Design the chest button of a toy figure: a child presses it to start a tune. It must be blue, and we can't paint.

Datum: the button's axis, and the shoulder inside the chest that stops it from falling out. From that shoulder, the chest's outer face lies 3.8 forward and a circuit board 6.1 back. The hole through the chest is 9.4 across. Behind the shoulder there is a round pocket 11.3 across, with a slot 2.3 wide running upward to 7.1 from the axis.

A rubber key stands on the board, on the axis. It is 4.2 high and 4 across at its top, on a base 7.8 square and 0.8 thick. It returns the button and should be lightly preloaded. It makes contact once its top is pressed down by 0.6, and the button's full stroke is 0.8. A thump with a fist must not crush it, and the symbol must stay upright. We need 200,000 a year.

Blue ABS gives the colour without paint. The cap is hollow with walls of about 1.2, so its face shouldn't sink. A solid stem would be 3.1 thick where it meets the face, which is only 1.4 thick there, and a dent would show in the middle of the symbol. So the stem has a hole 5.5 deep from its free end, 1.5 across at the mouth and 1.4 at the floor, so that it slips off its core pin. That leaves the stem walls of 0.65 at its end and 0.85 at the face, which is 0.6 of the face's thickness, the usual limit for ABS.

Its face stands 4.9 ahead of the shoulder: 1.1 proud of the chest, and still 0.3 proud at full stroke. It is slightly domed and looks 8° downward. That makes turning visible, as does the sunk stand-by symbol, so a key 2 wide runs in the slot above. A flange 10.8 across and 1 thick keeps the cap in.

A stem 2.8 across presses the rubber key. It ends 2.05 behind the shoulder, where the key's top would stand 1.9 behind it, so the preload is 0.15.

Two feet, above and below the stem, end 1.2 off the board. At full stroke they still clear it by 0.4. A harder blow squeezes the rubber until they land, and the board takes the rest. The mould parts at the flange, with the gate at the end of the key, where a stub touches nothing.

The part in CadQuery (millimetres):

```python
"""Button. The origin is on its axis at the shoulder; z points forward, out of the chest, and y upward.
The constants in _Y count rearward from a plane 11.1 behind the shoulder."""

import math
import cadquery as cq

DRAFT = 1.5  # degrees
BUTTON_D = 8.8
BUTTON_FACE_Y = -16
BUTTON_CROWN_R = 11
BUTTON_TILT = 8
BUTTON_RING_D, SYMBOL_D, SYMBOL_LINE, SYMBOL_DEPTH = 5.6, 2.4, 0.45, 0.2
FLANGE_Y, FLANGE_D, FLANGE_T, BUTTON_WALL, STEM_D, KEY_W, KEY_R = -11.1, 10.8, 1, 1.2, 2.8, 2, 6.8
STEM_CORE_D, STEM_CORE_L = (1.5, 1.4), 5.5  # the hole in the stem, across its mouth and its floor, keeps the face from sinking
FOOT_R, FOOT_SIZE, FOOT_GAP = 4.6, (2.2, 1), 1.2  # the button's two feet, which land only under an overload
BOARD_Y = -5
KEY_H = 4.2
KEY_PRELOAD = 0.15
LEAN = math.tan(math.radians(DRAFT))


def stud(top, d, foot):
    """A round boss along the pull, d across at its top and wider toward its foot."""
    foot_r = d / 2 + LEAN * abs(top - foot)
    return (
        cq.Workplane("XZ")
        .polyline([(0, foot), (foot_r, foot), (d / 2, top), (0, top)])
        .close()
        .revolve(360, (0, 0, 0), (0, 1, 0))
    )


def button_crown(below=0):
    """The ball whose top is the button's face, which looks slightly down."""
    tilt = math.radians(BUTTON_TILT)
    centre = (0, BUTTON_CROWN_R * math.sin(tilt), FLANGE_Y - BUTTON_FACE_Y - BUTTON_CROWN_R * math.cos(tilt))
    return cq.Workplane("XZ", origin=centre).sphere(BUTTON_CROWN_R - below)


def mark_ring(d):
    """A ring of the marks' line width."""
    return (
        cq.Workplane("XY", origin=(0, 0, 3))
        .circle((d + SYMBOL_LINE) / 2)
        .circle((d - SYMBOL_LINE) / 2)
        .extrude(4)
    )


def mark_bar(y, width, height):
    """An upright bar centred at this height on the face."""
    return cq.Workplane("XY", origin=(0, y, 3)).rect(width, height).extrude(4)


reach = BOARD_Y - FLANGE_Y
button = stud(6, BUTTON_D - 0.2, 0).intersect(button_crown())

# a ring round the stand-by symbol
marks = (
    mark_ring(SYMBOL_D)
    .cut(mark_bar(SYMBOL_D / 2, 3 * SYMBOL_LINE, 1.4))
    .union(mark_bar(SYMBOL_D / 3, SYMBOL_LINE, 1.6))
    .union(mark_ring(BUTTON_RING_D))
    .cut(button_crown(SYMBOL_DEPTH))
)
button = button.cut(marks)

# flange and key
flange = cq.Workplane("XY").circle(FLANGE_D / 2).extrude(-FLANGE_T)
key = cq.Workplane("XY").center(0, KEY_R / 2).rect(KEY_W, KEY_R).extrude(-FLANGE_T)
button = button.union(flange.union(key))

hollow = stud(6, BUTTON_D - 0.2 - 2 * BUTTON_WALL, -2).intersect(button_crown(BUTTON_WALL + SYMBOL_DEPTH))
button = button.cut(hollow)

# the stem presses the key dome
stem_end = KEY_H - KEY_PRELOAD - reach
stem = stud(stem_end, STEM_D, FLANGE_Y - BUTTON_FACE_Y - 1).faces("<Z").edges().fillet(0.2)
core = cq.Solid.makeCone(STEM_CORE_D[0] / 2, STEM_CORE_D[1] / 2, STEM_CORE_L, pnt=cq.Vector(0, 0, stem_end))
button = button.union(stem).cut(cq.Workplane(obj=core))

foot_l = reach - FOOT_GAP - FLANGE_T
for way in (-1, 1):  # two feet keep an overload off the key dome
    foot = (
        cq.Workplane("XY", origin=(0, way * FOOT_R, -FLANGE_T))
        .rect(FOOT_SIZE[0] + 2 * LEAN * foot_l, FOOT_SIZE[1] + 2 * LEAN * foot_l)
        .workplane(offset=-foot_l)
        .rect(*FOOT_SIZE)
        .loft(ruled=True)
    )
    button = button.union(foot)

result = button
```
